This is the load-bearing top of an indoor robot, 150 a year, and 300 N may rest anywhere on it, out to its edge. From the frame's middle (x right, y rearward, mm), it lies on two frame flanges, flat from x = 64 to 86 on each side, 190 long, with M4 threads at (±75, ±40) and M6 threads at (±75, ±75) for superstructures, which also need a 50 cable passage in the middle; an M4-threaded bar hangs below at (±84, -114). A flat lid and rim lie directly on top and need M4 threads at (±40, -55), (±52, 95), (±45, 50), (±143, 87) and (±106, 130), a cable grommet with 41 mm snap fingers comes through at (0, 116), a sound lead comes down past the plate's edge through a 7 hole in the rim at (171, -45), which must stay open, and the shells leave 185 to the sides and rear and 135 to the front.

A load at the side edge, which one flange carries alone, decides the thickness. The plate reaches x = 166, which is 80 beyond the flange's flat: 300 × 80 = 24 N m. Spread over 100 mm of plate, 4 mm gives 90 MPa; 3 mm would give 160, which is about the least yield strength of 5052-H32.

The 4 mm also suits the screws. The lid lies flat on top, so the six M4 screws into frame and bar are countersunk. Each sink is 2.35 deep and leaves 1.65 of metal below it.

The plate is laser cut from sheet, 332 wide, straight at the front and round at the back. The ten threads for lid, rim and monitor foot are clinch nuts in 5.4 holes, pressed in from below. The M6 holes are plain 6.6, so a superstructure pulls straight on the frame. The grommet's hole is 42, to clear its fingers. The sinks are drilled afterwards in a jig.

CAD program (CadQuery, mm):

```python
"""Deck plate. x and y are as in the brief; z is counted from the floor, so that the plate lies at 490 to 494."""

import math
import cadquery as cq


def both(points):
    """Each point and its twin on the left."""
    return [(s * p[0], *p[1:]) for s in (1, -1) for p in points]


TOP_Z = 500
COVER_T = 6  # top cover and lid
DECK_TOP = TOP_Z - COVER_T
RIM_SCREWS = both([(143, 87), (106, 130)])
LID_SCREWS = both([(40, -55), (52, 95)])  # under and behind the monitor
CABLE_PORT, CABLE_PORT_D = (0, 116), 40
FOOT_SCREWS = both([(45, 50)])  # the monitor's foot is drilled for them
DECK_T, DECK_R, DECK_SIDE = 4, 182, ((112, -128), (166, -72))
DECK_Z = DECK_TOP - DECK_T
TORSO, TORSO_PORT = 150, 50  # four M6 on a square, round a cable hole
DECK_SCREWS = [(TORSO / 2, y) for y in (-40, 40)]
TOP_SCREWS = both([(84, -114)])
CLEAR = {3: 3.4, 4: 4.5, 5: 5.5, 6: 6.6, 10: 10.5}  # holes for screws
CLINCH = {4: (5.4, 7.9, 2), 5: (6.4, 8.7, 2), 6: (8.75, 11, 4)}  # shank and hole, body, height
SINK = {4: 9.2, 6: 13.7}  # for ISO 10642

COVER_SCREWS = LID_SCREWS + RIM_SCREWS + FOOT_SCREWS
DECK_SINKS = both(DECK_SCREWS) + TOP_SCREWS


def rounded_back(side, radius):
    """An outline: straight across the front, along the given right side, and round at the back."""
    left = [(-x, y) for x, y in side[::-1]]
    return (
        cq.Workplane("XY", origin=(0, 0, DECK_Z))
        .polyline([*left, *side])
        .threePointArc((0, radius), left[0])
        .close()
    )


x = DECK_SIDE[-1][0]
deck = (
    rounded_back([*DECK_SIDE, (x, math.sqrt(DECK_R**2 - x**2))], DECK_R)
    .extrude(DECK_T)
    .edges("|Z")
    .fillet(6)
)
deck = (
    deck.faces(">Z")
    .workplane(origin=(0, 0, DECK_TOP))
    .pushPoints([(0, 0)])
    .hole(TORSO_PORT)
    .rarray(TORSO, TORSO, 2, 2)
    .hole(CLEAR[6])
    .pushPoints([CABLE_PORT])
    .hole(CABLE_PORT_D + 2)
    .pushPoints(COVER_SCREWS)
    .hole(CLINCH[4][0])
    .pushPoints(DECK_SINKS)
    .cskHole(CLEAR[4], SINK[4], 90)
)

result = deck
```
